A spraying drone's front electronics need a watertight floor under a screwed cover. From the aircraft's middle, y forward, z up from the frame's top: M4 frame screws at (±84, 300), (±183, 228); frame ends at y = 346. The cover's rim, 4.2 up on foam, runs (83, 507), (137, 452), (209, 400), (209, 172), (190, 172), (99, 281), mirrored. Its screw bosses end 34 up at (±118, 335), (±50, 486), and 26 up at (±148, 252). A board 140 wide hangs at y = 365 to z = -96. Side walls take 22.5 mm arm connectors at y = 374, z = -41, with M4 screws 18 and 28 above and below; the back takes 20 mm cable seals at x = ±180, z = -76. Underneath go a camera (0, 425; 18 mm lead, M4 screws at x = ±22), M6 aerials (±145, 368), 20 mm seals (±70, 380) and an 8 mm vent (-110, 380). Sun, pesticide, hosing; 1,000 yearly.

One moulding has to be deck, tub and seal face, because every joint would be a leak. ASA stands the sun, and 1,000 a year carries an injection mould. Walls are 2.4 mm, and 2 mm in the screw wells.

The deck lies on the frame and follows the cover's rim, so the foam has a flat seat all round. Ahead of the frame it drops into a tub 113 mm deep, which takes the hanging board with 14 mm to spare below. The tub starts at y = 349, 3 mm clear of the frame's end, and its walls have 1.5° of draft.

Six hollow wells rise from the deck to meet the cover's bosses. The screws go up through them from below, so this joint puts no screw holes in the cover's top. Every screw through the tray, and each aerial, is set in sealant, or its hole would leak.

The holes in the tub's side and back walls lie across the mould's pull. They are drilled afterwards, with the vent's, and the mould needs no slides for them. The other floor holes are moulded.

The part in build123d (millimetres):

```python
"""Front tray. Forward is -y here, so x and y have the opposite signs to the brief's; z counts from the ground, and the frame's top is at 625.
The functions also serve a rear tray, whose end is 1; this one's is -1."""

import math
from functools import cache
from build123d import *

RAIL_W = 30
RAIL_H = 90
RAIL_OUT = 198
RAIL_Z = 580  # height of the frame's middle above the ground
RAIL_X = RAIL_OUT - RAIL_W / 2
DECK_Z = RAIL_Z + RAIL_H / 2
CROSS_Y = 300
SLEEVE_Y = 374
SLEEVE_DROP = 4
JACK_HOLE = 22.5
JACK_SCREWS = (-28, 28)
ARM_PLUG_SCREWS = (-18, 18)
SHELL_WALL = 2.4
SHELL_RADIUS = 8
GASKET_T = 3
GASKET_SQUEEZE = 1.15
TRAY_TOP = DECK_Z + SHELL_WALL
RIM_Z = TRAY_TOP + GASKET_T - GASKET_SQUEEZE
PLAN = {-1: [(83, -507), (137, -452), (209, -400), (209, -172), (190, -172), (99, -281)],
        1: [(130, 282), (152, 262), (152, 183), (212, 183), (212, 394), (175, 422), (121, 422), (74, 448)]}
TUB_BACK, TUB_SIDE, TUB_FLOOR, TUB_DRAFT = 349, 205, 512, 1.5
TUB_PLAN = {-1: [(80, -472), (TUB_SIDE, -393), (TUB_SIDE, -TUB_BACK)], 1: [(TUB_SIDE, TUB_BACK), (TUB_SIDE, 391), (168, 416)]}
COVER_SCREWS = {end: [(s * x, y) for s in (1, -1) for x, y in half] for end, half in ((1, ((118, 335), (45, 430))), (-1, ((118, -335), (50, -486), (148, -252))))}
TIP_SCREWS, POCKET_SCREWS = ([(s * x, y) for s in (1, -1)] for x, y in ((162.5, 206), (73, 299)))  # they draw the rear cover's wings and front edge down
BOSS_RISE, WING_BOSS_RISE = 30, 22  # above the rim, where the tray's wells meet the cover's bosses
DECK_SCREW_X, WING_SCREW_Y = 84, {1: 215, -1: -228}
RAIL_PORT = (180, 549)
PORT_HOLE = 20
FLOOR_PORT_X, FLOOR_PORT_Y = 70, 380
UNDER_UNIT = {1: (0, 378), -1: (0, -425)}  # what hangs under each tray: the camera under this one
AERIALS, AERIAL_THREAD = [(side * 145, -368) for side in (1, -1)], 6  # they hang under the front tray
UNDER_SCREW_X, UNDER_LEAD_D = 22, 18  # their leads go through with the plugs on
BREATHER_X = 110
BREATHER_HOLE = 8
PLATE_SCREW = (0, 426)


def sin(degrees):
    return math.sin(math.radians(degrees))


def cos(degrees):
    return math.cos(math.radians(degrees))


def tan(degrees):
    return math.tan(math.radians(degrees))


def spot(place, *point):
    return (place * Pos(*point)).position


def heading(place, *way):
    return spot(place, *way) - place.position


def whole(half):
    """A plan that is symmetric about x = 0, anticlockwise, from its right half."""
    return [*half, *((-x, y) for x, y in reversed(half))]


def facet(a, b, z, lean):
    """The plane through the plan's edge a to b at height z. It leans in as it rises; with a negative lean, as it falls."""
    out = Vector(b[1] - a[1], a[0] - b[0], 0).normalized()
    return Plane((*a, z), z_dir=out * cos(lean) + Vector(0, 0, sin(lean)))


def walls(plan, z, lean):
    return [facet(a, b, z, lean) for a, b in zip(plan, plan[1:] + plan[:1])]


def roof(z):
    return Plane((0, 0, z), z_dir=(0, 0, 1))


def floor(z):
    return Plane((0, 0, z), z_dir=(0, 0, -1))


def faceted(facets, radius, wall=0):
    """The body behind all the facets, with rounded edges; with a wall, the room inside it."""
    with BuildPart() as body:
        Box(3000, 3000, 3000)
        for plane in facets:
            split(bisect_by=plane.offset(-radius), keep=Keep.BOTTOM)
        offset(amount=radius - wall, kind=Kind.ARC)
    return body.part


def post(at, z0, z1, d0, d1=None):
    """A cylinder or cone along z."""
    plane = Plane((*at, z0))
    return Solid.make_cylinder(d0 / 2, z1 - z0, plane) if d1 in (None, d0) else Solid.make_cone(d0 / 2, d1 / 2, z1 - z0, plane)


def rod(at, along, d, length):
    return Solid.make_cylinder(d / 2, length, Plane(at, z_dir=along))


def drilled(holes):
    """The bodies of holes given as (mouth, way in, diameter, depth)."""
    return [rod(*hole) for hole in holes]


def boss_z(at):
    return RIM_Z + (0 if at in TIP_SCREWS else BOSS_RISE if abs(at[1]) > CROSS_Y else WING_BOSS_RISE)


@cache
def tub(end, wall=0):
    """The well of a tray, beyond the frame's end."""
    plan = whole(TUB_PLAN[end])
    chamfers = [facet(a, b, TUB_FLOOR + 24, -35) for a, b in zip(plan, plan[1:] + plan[:1]) if max(abs(a[1]), abs(b[1])) > TUB_BACK]
    return faceted([roof(TRAY_TOP + 20), floor(TUB_FLOOR), *walls(plan, DECK_Z, -TUB_DRAFT), *chamfers], 5, wall)


def deck_outline(end, less=0):
    with BuildSketch() as outline:
        Polygon(*whole(PLAN[end]), align=None)
        fillet(outline.vertices(), SHELL_RADIUS - 1)
        if less:
            offset(amount=-less)
    return outline.sketch


def deck_screws(end):
    return [(side * x, y) for x, y in ((DECK_SCREW_X, end * CROSS_Y), (RAIL_X, WING_SCREW_Y[end])) for side in (1, -1)]


def floor_ports(end):
    return [(side * FLOOR_PORT_X, end * FLOOR_PORT_Y) for side in (1, -1)]


def breather_spot(end):
    return (BREATHER_X, end * FLOOR_PORT_Y)


def under_screws(end):
    return [(side * UNDER_SCREW_X, UNDER_UNIT[end][1]) for side in (1, -1)]


def screw_well(at, wall=0):
    return post(at, DECK_Z - 1 if wall else TRAY_TOP - 1, boss_z(at) - wall, 15 - 2 * wall * 0.85, 13.4 - 2 * wall * 0.85)


@cache
def tray_moulding(end):
    """The deck that lies on the frame, its tub, and wells for the cover's screws."""
    holes = [*((at, DECK_Z, 4.6) for at in deck_screws(end)), *((at, TUB_FLOOR, PORT_HOLE) for at in floor_ports(end)), *((at, TUB_FLOOR, 4.5) for at in under_screws(end)),
             (UNDER_UNIT[end], TUB_FLOOR, UNDER_LEAD_D), *((at, boss_z(at) - SHELL_WALL, 3.9) for at in COVER_SCREWS[end])]
    holes += [(PLATE_SCREW, DECK_Z, 4.6)] if end > 0 else [(at, TUB_FLOOR, AERIAL_THREAD + 0.4) for at in AERIALS]
    pads = TIP_SCREWS * (end > 0)
    with BuildPart() as tray:
        add(tub(end))
        split(bisect_by=roof(TRAY_TOP), keep=Keep.BOTTOM)
        extrude(deck_outline(end).moved(Pos(0, 0, DECK_Z)), amount=SHELL_WALL, dir=(0, 0, 1))
        add([*(screw_well(at) for at in COVER_SCREWS[end]), *(post(at, TRAY_TOP, RIM_Z, 8.2, 8) for at in pads)])
        add([tub(end, SHELL_WALL), *(screw_well(at, SHELL_WALL) for at in COVER_SCREWS[end])], mode=Mode.SUBTRACT)
        add([*(post(at, z - 0.5, z + SHELL_WALL + 0.5, d) for at, z, d in holes), *(post(at, DECK_Z, RIM_Z, 3.9) for at in pads)], mode=Mode.SUBTRACT)
    return tray.part


def tub_lean(z):
    return (DECK_Z - z) * tan(TUB_DRAFT)


def jack_place(side, end):
    """On the outside of a tub's side wall, and square to it: x points out, y away from the aircraft's middle."""
    z, out = RAIL_Z - end * SLEEVE_DROP, Vector(side * cos(TUB_DRAFT), 0, -sin(TUB_DRAFT))
    return Plane((side * (TUB_SIDE - tub_lean(z)), end * SLEEVE_Y, z), x_dir=out, z_dir=out.cross(Vector(0, end, 0))).location


def tray_holes(end):
    """For the arms' receptacles and the ways into the rails, drilled in the tub's walls, and for the breather in its floor."""
    jacks = [(spot(jack_place(side, end), 0, 0, z), heading(jack_place(side, end), -1, 0, 0), d, depth)
             for side in (1, -1) for z, d, depth in ((0, JACK_HOLE, 12), *((z, 4.5, 6) for z in JACK_SCREWS + ARM_PLUG_SCREWS))]
    return [*jacks, *(((side * RAIL_PORT[0], end * TUB_BACK, RAIL_PORT[1]), (0, end, 0), PORT_HOLE, 13) for side in (1, -1)),
            ((*breather_spot(end), TUB_FLOOR), (0, 0, 1), BREATHER_HOLE, 7)]


def tray(end):
    with BuildPart() as part:
        add(tray_moulding(end))
        add(drilled(tray_holes(end)), mode=Mode.SUBTRACT)
    return part.part


@cache
def make_front_tray():
    return tray(-1)


result = make_front_tray()
```
